A small servo needs its underside closed, and its circuit board held up against ledges in the case. Heights are from the servo's base, y along the body from its middle.

- The case above is 40.4 × 20.2 mm with R1 corners; its lower face is at z 2.8.
- Its opening is 18.2 mm wide with round ends centred at y ±10, and 1.5 mm deep.
- It has M2 tapped holes on 15.2 × 35.4 mm, 6.5 mm deep. The screws are M2 × 6 socket cap screws with small heads, Ø3.5 and 2 mm high; standard Ø3.8 heads are too wide for the cover's Ø3.8 counterbores.
- Motor: Ø16 at y −10.75, rear face z 2.7, solder tags and wires down to z 1.6. The two Ø1 wires run forward to x ±7, y 0.3, and rise from there to the board at y 6.4.
- Board underside: z 8.2. Three foam pads press it up with 2 N each, Ø4 and 1.35 mm thick when squeezed, at (0, 2) and (±5.8, 12.5).
- A rubber grommet fills y 16.9 to 20.2 and must be pressed by the cover at z 2.8.
- Nothing may stand below z 0.
- 5,000 a year.

The cover must locate on the case, clear the motor's wires and reach up to the foam pads. I mill it from 6061 bar, inside first, and anodise it.

The plate is 2.8 mm thick, enough to sink 2 mm high M2 screw heads in 2.1 mm deep counterbores and leave 0.7 mm under them. A register 18.14 mm wide and 1 mm high enters the case with 0.03 mm play a side. I cut it off at y ±15, so it stays 1.9 mm clear of the grommet, which then meets the flat seam face.

Under the motor a tray goes down to a 1 mm floor, 0.6 mm below the wires. Three 4 mm pillars rise to z 6.85; with 1.35 mm of squeezed foam on top they meet the board at 8.2.

The part in FreeCAD (millimetres):

```python
"""Bottom cover."""

import FreeCAD as App
import Part
from FreeCAD import Vector


def centres(module, pinion, wheel):
    return module * (pinion + wheel) / 2


# the gears stand here only to give the motor's place
FAST_MODULE, SLOW_MODULE = 0.3, 0.4  # the finest hob is module 0.3
MOTOR_PINION, FIRST_WHEEL = 10, 55  # teeth
THIRD_PINION, OUTPUT_WHEEL = 12, 43
OUTPUT_Y = 10
MIDDLE_Y = OUTPUT_Y - centres(SLOW_MODULE, THIRD_PINION, OUTPUT_WHEEL)
MOTOR_Y = MIDDLE_Y - centres(FAST_MODULE, MOTOR_PINION, FIRST_WHEEL)
CASE_L, CASE_W, CASE_R = 40.4, 20.2, 1
LOWER_SEAM = 2.8
LEAD_IN = 0.3
SCREW_X, SCREW_Y = 15.2, 35.4
M2_CLEAR = 2.2
M2_BORE = 3.8
BOTTOM_SCREW_Z = 2.1
ROOM_W = 18.2
REGISTER_H, REGISTER_PLAY = 1, 0.03  # a side
BOARD_Z = 8.2
FLOOR_T, TRAY_W, TRAY_Y, REGISTER_L = 1, 16.2, 2, 30
FOAM_T, FOAM_D, FOAM_SQUEEZE = 2, 4, 0.65  # firm closed-cell foam, 2 N a pad
PILLAR_X, PILLAR_Y, PILLAR_Z = 5.8, 12.5, BOARD_Z - FOAM_T + FOAM_SQUEEZE


def grid(across, along):
    return [(i * across / 2, j * along / 2) for i, j in ((1, 1), (-1, 1), (-1, -1), (1, -1))]


CORNERS = grid(SCREW_X, SCREW_Y)
PILLARS = [(0, TRAY_Y), (PILLAR_X, PILLAR_Y), (-PILLAR_X, PILLAR_Y)]  # round the board's centre of mass


def oval(width, z, back=-OUTPUT_Y, front=OUTPUT_Y):
    """Two half circles, centred at y = back and y = front."""
    r = width / 2
    a, b = Vector(r, back, z), Vector(r, front, z)
    c, d = Vector(-r, front, z), Vector(-r, back, z)
    return Part.Face(Part.Wire([
        Part.LineSegment(a, b).toShape(),
        Part.Arc(b, Vector(0, front + r, z), c).toShape(),
        Part.LineSegment(c, d).toShape(),
        Part.Arc(d, Vector(0, back - r, z), a).toShape(),
    ]))


cover = Part.makeBox(CASE_W, CASE_L, LOWER_SEAM, Vector(-CASE_W / 2, -CASE_L / 2, 0))
cover = cover.makeFillet(CASE_R, [e for e in cover.Edges if abs(e.CenterOfMass.z - LOWER_SEAM / 2) < 1e-4])
cover = cover.makeChamfer(LEAD_IN, [e for e in cover.Edges if abs(e.CenterOfMass.z) < 1e-4])

# the register, cut short of the grommet, and the tray under the motor
register = oval(ROOM_W - 2 * REGISTER_PLAY, LOWER_SEAM).extrude(Vector(0, 0, REGISTER_H))
register = register.common(
    Part.makeBox(CASE_W, REGISTER_L, REGISTER_H, Vector(-CASE_W / 2, -REGISTER_L / 2, LOWER_SEAM)))
cover = cover.fuse(register).removeSplitter()
tray = oval(TRAY_W, FLOOR_T, MOTOR_Y, TRAY_Y).extrude(Vector(0, 0, LOWER_SEAM + REGISTER_H - FLOOR_T))
cover = cover.cut(tray)

# they carry the pads that hold the board on its ledges
pillars = [Part.makeCylinder(FOAM_D / 2, PILLAR_Z - FLOOR_T, Vector(x, y, FLOOR_T)) for x, y in PILLARS]
cover = cover.multiFuse(pillars).removeSplitter()

for x, y in CORNERS:
    cover = cover.cut(Part.makeCylinder(M2_CLEAR / 2, PILLAR_Z, Vector(x, y, 0)))
    cover = cover.cut(Part.makeCylinder(M2_BORE / 2, BOTTOM_SCREW_Z, Vector(x, y, 0)))

result = cover.removeSplitter()
Part.show(result)
```
